Over the sensors in a robot's head goes a removable cover, 4,000 a year, that carries no load but knocks in indoor use. It stands on a floor that is 2.4 to 2.8 mm thick at the screws; from the lidar's axis at the floor's top (x forward, z up), screws come up through the floor at x = −32.5, y = ±39.5 and x = 7.5, y = ±50.4. Below it must fit the 65 mm square lidar, its corners rounded to a radius of 14 mm and its top at z = 37, with cooling fins over its middle, 26 mm wide in all, up to z = 47, and a camera 90 mm wide and 25 mm square, its ends rounded to a radius of 11 mm, centred at x = 52, z = 26 and tilted 48° down; in front it meets the back of a curved face plate, at about x = 57 on the floor and 76 at z = 32, and the robot's height ends at z = 67.5.

As nothing hangs on it, the cover can be a thin shell. I mould it in ABS with a wall of about 2.2 mm and paint it. The core follows the rounded top at that distance: a wall that swelled to 3.5 mm round the crown would take (3.5 / 2.2)² = 2.5 times as long to cool and might leave sink marks. The sides draw in all the way up from the floor, so it leaves the mould upward without slides.

Its crown ends at z = 67.5, about 20 mm above the fins, which leaves room for a rounded top and for air over them. The front is cut to the back of the face plate, so the plate closes the opening and the camera looks through it. The camera is the tight spot: the upper rear edges of its rounded ends would come within about 0.4 mm of a plain wall, less than the moulding's scatter and a knock take up. So the wall is relieved inside there by 0.8 mm, open downward so that the core still draws; that leaves 1.4 mm of ABS and a gap of over 1 mm.

Four posts inside the wall stand on the floor over the screw holes. Each has a core hole 11.5 mm deep, which its draft widens from 2.15 mm at the end to 2.5 mm at the floor, for a 2.9 mm tapping screw from below. So no screw shows from above, no metal inserts are needed, and the cover lifts off when the sensors need service. The posts end at z = 14, 2.5 mm above their holes. If they went on until they ran out into the wall, the two together would be up to 6.6 mm thick, and would leave sink marks. Four lifters in the core, which move inward as the cover is pushed off, free the posts' tops.

The part in CadQuery (millimetres):

```python
"""Helmet. The lidar's axis at the floor's top lies at x = -11.5, z = 416.5 here."""

import math
import cadquery as cq

FAR = 600  # beyond any piece
BOTH = (1, -1)
DRAFT = 0.8  # degrees, on the moulded covers
TAPER = math.tan(math.radians(DRAFT))


def pegs(d, tip, root, places):
    """Moulded bosses or core pins: d across at the tip, and drafted toward the root."""
    high = abs(root - tip)
    return cq.Workplane(obj=cq.Compound.makeCompound([
        cq.Solid.makeCone(d / 2, d / 2 + TAPER * high, high, cq.Vector(x, y, tip), cq.Vector(0, 0, math.copysign(1, root - tip)))
        for x, y in places]))


def curve(poles):
    """A closed smooth line inside a polygon of poles."""
    triples = list(zip(poles, poles[1:] + poles[:1], poles[2:] + poles[:2]))
    points = [(p + q * 4 + r) * (1 / 6) for p, q, r in triples]
    tangents = [(poles[2] - poles[0]) * 0.5] + [None] * (len(poles) - 1)
    edge = cq.Edge.makeSpline(points, tangents=tangents, periodic=True,
                              parameters=[float(k) for k in range(len(poles) + 1)], scale=False)
    return cq.Wire.assembleEdges([edge])


def eased(rows, count):
    """Rows on curves that pass through the given ones and never overshoot them, closer where the outline turns."""
    gap = lambda p, q: math.hypot(q[0] - p[0], max(abs(v - u) for u, v in zip(p[1:], q[1:])))
    steps = [gap(p, q) for p, q in zip(rows, rows[1:])]
    rates = [[(v - u) / h for u, v in zip(p, q)] for p, q, h in zip(rows, rows[1:], steps)]
    slopes = [rates[0], *([2 * u * v / (u + v) if u * v > 0 else 0 for u, v in zip(p, q)] for p, q in zip(rates, rates[1:])), rates[-1]]
    marks = [0]
    for h in steps:
        marks.append(marks[-1] + h ** 0.6)
    out = []
    for i in range(count):
        s = marks[-1] * i / (count - 1)
        k = min(sum(mark <= s for mark in marks), len(steps)) - 1
        t, h = (s - marks[k]) / (marks[k + 1] - marks[k]), steps[k]
        out.append([(1 + 2 * t) * (1 - t) ** 2 * u + t * (1 - t) ** 2 * h * p + t * t * (3 - 2 * t) * v + t * t * (t - 1) * h * q
                    for u, v, p, q in zip(rows[k], rows[k + 1], slopes[k], slopes[k + 1])])
    return out


def skin(sections):
    """A smooth solid through sections (z, [poles (x, y)])."""
    rows = eased([[z, *(v for pole in poles for v in pole)] for z, poles in sections], min(max(2 * len(sections), 8), 26))
    wires = [curve([cq.Vector(x, y, r[0]) for x, y in zip(r[1::2], r[2::2])]) for r in rows]
    return cq.Workplane(obj=cq.Solid.makeLoft(wires))


def oval(a0, a1, b0, b1, full):
    """The poles of a section; full may differ at its two ends: (at a0, at a1)."""
    a, b, wide, high = (a0 + a1) / 2, (b0 + b1) / 2, (a1 - a0) / 2, (b1 - b0) / 2
    p, q = full if isinstance(full, tuple) else (full, full)
    unit = [(-p, -1), (0, -1), (q, -1), (1, -q), (1, 0), (1, q), (q, 1), (0, 1), (-p, 1), (-1, p), (-1, 0), (-1, -p)]
    return [(a + wide * u, b + high * v) for u, v in unit[-2:] + unit[:-2]]


def hull(rows, wall=0):
    """A smooth solid through rows (z, x0, x1, y0, y1, fullness). With wall: the room inside it, open at both ends."""
    if wall:
        near = [(rows[max(k - 1, 0)], rows[min(k + 1, len(rows) - 1)]) for k in range(len(rows))]
        rows = [(r[0], *(r[i] + (1 if i % 2 else -1) * wall * min(math.hypot(1, (q[i] - p[i]) / (q[0] - p[0])), 2) for i in range(1, 5)), *r[5:])
                for r, (p, q) in zip(rows, near)]
    return skin([(r[0], oval(*r[1:])) for r in rows])


SHELL = 2.2  # wall of the covers
HEAD_ROWS = [(331, 28, 64, -11, 11, 0.5), (338, 6, 74, -23, 23, 0.55), (352, -14, 84, -34, 34, 0.6), (380, -50, 94, -45.5, 45.5, (0.5, 0.7)),
             (411, -71, 98, -55.5, 55.5, (0.5, 0.74)), (431, -69, 95, -54.5, 54.5, (0.5, 0.72)),
             (451, -59, 81, -50.5, 50.5, (0.5, 0.64)), (468, -42, 61, -38.5, 38.5, (0.5, 0.54)), (479, -22, 39, -23, 23, 0.46),
             (484, 0, 16, -6, 6, 0.44)]
# The last three rows keep the wall even round the crown
HELMET_ROOM = [*HEAD_ROWS[3:7], (466.3, -44.2, 63.5, -40.1, 40.1, (0.5, 0.54)), (476.9, -25.7, 42.7, -26.7, 26.7, 0.46),
               (481.8, -4.1, 20.2, -10.1, 10.1, 0.44)]
FACE, FACE_CROWN = [(90, 474), (68, 449, 120), (46, 413, 36), (47, 374, 120), (55, 326)], 300  # x, z of the face's middle line; its radius seen from above
HEAD_SPLIT = 416.5
FACE_WALL = 3
HELMET_SCREWS = [(x, s * y) for x, y in ((-44, 39.5), (-4, 50.4)) for s in BOTH]
POST_TOP = HEAD_SPLIT + 14  # 2.5 above the screws' holes; lifters free it
CAMERA_RELIEF, CAMERA_EDGES = (12, 0.8), [(37.5, s * 42.5) for s in BOTH]  # width and depth in the wall; x, y of the camera's upper rear edges


def face_cut(back):
    """The room in front of the face moved back."""
    corners = [cq.Vector(x - back, z) for x, z, *_ in FACE]
    side = cq.Workplane("XZ").moveTo(corners[0].x, corners[0].y)
    for before, here, after, (_, _, radius) in zip(corners, corners[1:], corners[2:], FACE[1:-1]):
        to_before, to_after = (before - here).normalized(), (after - here).normalized()
        half = to_before.getAngle(to_after) / 2
        leg = radius / math.tan(half)
        start, end = here + to_before * leg, here + to_after * leg
        middle = here + (to_before + to_after).normalized() * (radius / math.sin(half) - radius)
        side = side.lineTo(start.x, start.y).threePointArc((middle.x, middle.y), (end.x, end.y))
    side = side.lineTo(corners[-1].x, corners[-1].y).lineTo(FAR, corners[-1].y).lineTo(FAR, corners[0].y).close()
    axis = FACE[2][0] - FACE_CROWN
    return side.revolve(36, (axis, 0), (axis, 1)).rotate((axis, 0, 0), (axis, 0, 1), -18)


bosses = pegs(5.4, HEAD_SPLIT - 1, POST_TOP, HELMET_SCREWS).intersect(hull(HELMET_ROOM, SHELL / 2))

# it widens downward, so that the core draws
relief = pegs(CAMERA_RELIEF[0], 470, HEAD_SPLIT, CAMERA_EDGES).intersect(hull(HELMET_ROOM, SHELL - CAMERA_RELIEF[1]))

helmet = (
    hull(HEAD_ROWS)
    .cut(hull(HELMET_ROOM, SHELL))
    .cut(relief)
    .union(bosses)
    .cut(cq.Workplane("XY").box(2 * FAR, 2 * FAR, HEAD_SPLIT, centered=(True, True, False)))
    .cut(face_cut(FACE_WALL))
    .cut(pegs(2.15, HEAD_SPLIT + 11.5, HEAD_SPLIT - 1, HELMET_SCREWS))
)

result = helmet
```
